A robot's camera housing has an opening in its back through which a technician reaches the plugs of a circuit board, and this door closes it against rain and hose water. The opening is 72 mm wide and 60 high with 6 mm corners, in a flat aluminium wall 3 mm thick. From the opening's centre, M3 threads lie at ±41 mm across at heights of 0 and ±34, and at ±14 across at ±35. They pass through the wall, and thread locker on the screws seals them. A rubber gasket 1 mm thick lies between, to be squeezed by 0.2 mm all round, which takes roughly 1 MPa. Fine grooves run up the wall 47 mm either side of the centre and must stay uncovered. One door goes on each of 100 robots a year.

A gasket leaks midway between screws if the door bows there, so stiffness sets the thickness. The widest gap between screws is 34 mm, and the 10 mm rim presses the rubber with about 10 N per mm. At 4 mm thick the rim bows by 0.01 mm. At 2 mm it would bow eight times as much, over a third of the squeeze.

The door is therefore a flat plate of 4 mm 5052-H32. It is laser cut, drilled, tumbled so that the edges hold paint, and painted.

It overlaps the opening by 10 mm all round, which makes it 92 x 80 with 6 mm corners. That puts the screws in the middle of the rim or close to it, and the door's edge stays 1 mm short of the grooves. The ten holes are 3.4 mm, plain, for button heads.

CAD program (CadQuery, mm):

```python
"""Head door. Its inner face lies on z = 0; y is the height above the ground, and the opening's centre lies at y = 798."""

import cadquery as cq

CLEAR = {1.6: 1.8, 2: 2.4, 2.5: 2.9, 3: 3.4, 4: 4.5, 5: 5.5, 6: 6.6, 8: 9.0}
DOOR_HALF, DOOR_Z, DOOR_LEDGE, DOOR_T = 36, (768, 828), 10, 4  # the head board's plugs lie behind this door in the back
DOOR_SCREWS = [(s * (DOOR_HALF + DOOR_LEDGE / 2), z) for s in (-1, 1) for z in (764, 798, 832)] + [(x, z + s * DOOR_LEDGE / 2) for x in (-14, 14) for s, z in zip((-1, 1), DOOR_Z)]

plate = (
    cq.Workplane("XY", origin=(0, sum(DOOR_Z) / 2, 0))
    .rect(2 * (DOOR_HALF + DOOR_LEDGE), DOOR_Z[1] - DOOR_Z[0] + 2 * DOOR_LEDGE)
    .extrude(DOOR_T)
    .edges("|Z")
    .fillet(6)
    .faces(">Z")
    .workplane(origin=(0, 0, 0))
    .pushPoints(DOOR_SCREWS)
    .hole(CLEAR[3])
)

result = plate
```
